This is the seat on which a 41 kg robot arm stands, at the top of a welded steel riser. Origin: the arm's waist axis in the seat's plane, x toward the arm's front.

- The arm's foot reaches 103 mm to each side and to the front, and 204 mm to the rear. Behind x = −92 it is only 142 mm wide. Four M8 screws at x = ±80, y = ±80 go about 13 mm into the seat.
- Two 8 mm pins at x = 63, y = ±83 locate the arm. Each sits 10 mm deep.
- Below, two upright plates, each 20 mm thick and about 248 mm long in y, are welded on. They run from y = −129 to 119, and lie at x = 25 to 45 and x = −145 to −125.
- The arm can react with 433 N m at its peak, and carries 7 kg.
- The seat must be flat although the riser is welded.
- Coolant splash. 150 a year.

Welding pulls any plate out of flat, so the order of work shapes this one. A 300 × 300 × 20 mm blank is cut from S235 and welded to the uprights. Only then is the seat faced, drilled, tapped and reamed.

The faced strip is 212 mm wide, just over the foot's 206 mm, and 1 mm deep, which leaves 19 mm. Four 6.6 mm holes at y = ±128, outside the strip, take the clamping screws while it is milled. They lie at x = −170 and 70, which is 25 mm from the uprights, so a nut below has about 14 mm to a 5 mm fillet weld. At x = −150 and 50, the edges of the two at y = −128 would lie 1.7 mm from the uprights, and the weld would run 3.3 mm into each hole and leave a nut no flat seat.

At 433 N m, two screws share 433 / 0.16 = 2.7 kN, or 1.35 kN each, which is light for M8. Thickness is set by thread length, the 13 mm deep pin holes and stiffness, not by stress. The pin holes are 7.98 mm, so that the pins press in. The seat stays free of powder coat. Behind x = −92 the foot leaves about 35 × 108 mm of this bare steel open on each side, where coolant would rust it. What the foot doesn't cover is wiped free of oil and brushed with two-pack touch-up paint, up to the foot's edge, once the arm is bolted down, and again whenever the arm has been off.

CAD program (CadQuery, mm):

```python
"""Arm plate."""

import cadquery as cq

CLEAR = {3: 3.4, 4: 4.5, 5: 5.5, 6: 6.6, 8: 9, 10: 11}
EDGE_BREAK = 0.3  # the chamfer on the blank's outline
FIT = 0.02  # comes off the diameter of a pin hole, so that the pin presses in
FOOT_BOLTS = 80
FOOT_PINS = [(63, y) for y in (-83, 83)]
PIN_DEEP = 13
PLATE_THICK = 20
PLATE_SEAT = (106, 1)
PLATE_CLAMPS = [(x, y) for x in (-170, 70) for y in (-128, 128)]  # holes that hold the plate while its seat is milled, clear of the uprights' welds

FOOT_SCREWS = [(x, y) for x in (-FOOT_BOLTS, FOOT_BOLTS) for y in (-FOOT_BOLTS, FOOT_BOLTS)]

half, depth = PLATE_SEAT

blank = (
    cq.Workplane("XY", origin=(-50, 0, depth - PLATE_THICK))
    .rect(300, 300)
    .extrude(PLATE_THICK)
    .edges("|Z")
    .fillet(5)
    .faces("<Z or >Z")
    .edges()
    .chamfer(EDGE_BREAK)
)

# free of powder coat; what the foot leaves open is brushed with paint once the arm is bolted down
seat = cq.Workplane("XY", origin=(-50, 0, 0)).rect(320, 2 * half).extrude(depth)

result = (
    blank.cut(seat)
    .copyWorkplane(cq.Workplane("XY"))
    .pushPoints(FOOT_SCREWS)
    .hole(8)
    .copyWorkplane(cq.Workplane("XY"))
    .pushPoints(FOOT_PINS)
    .hole(8 - FIT, PIN_DEEP)
    .copyWorkplane(cq.Workplane("XY", origin=(0, 0, depth)))
    .pushPoints(PLATE_CLAMPS)
    .hole(CLEAR[6])
)
```
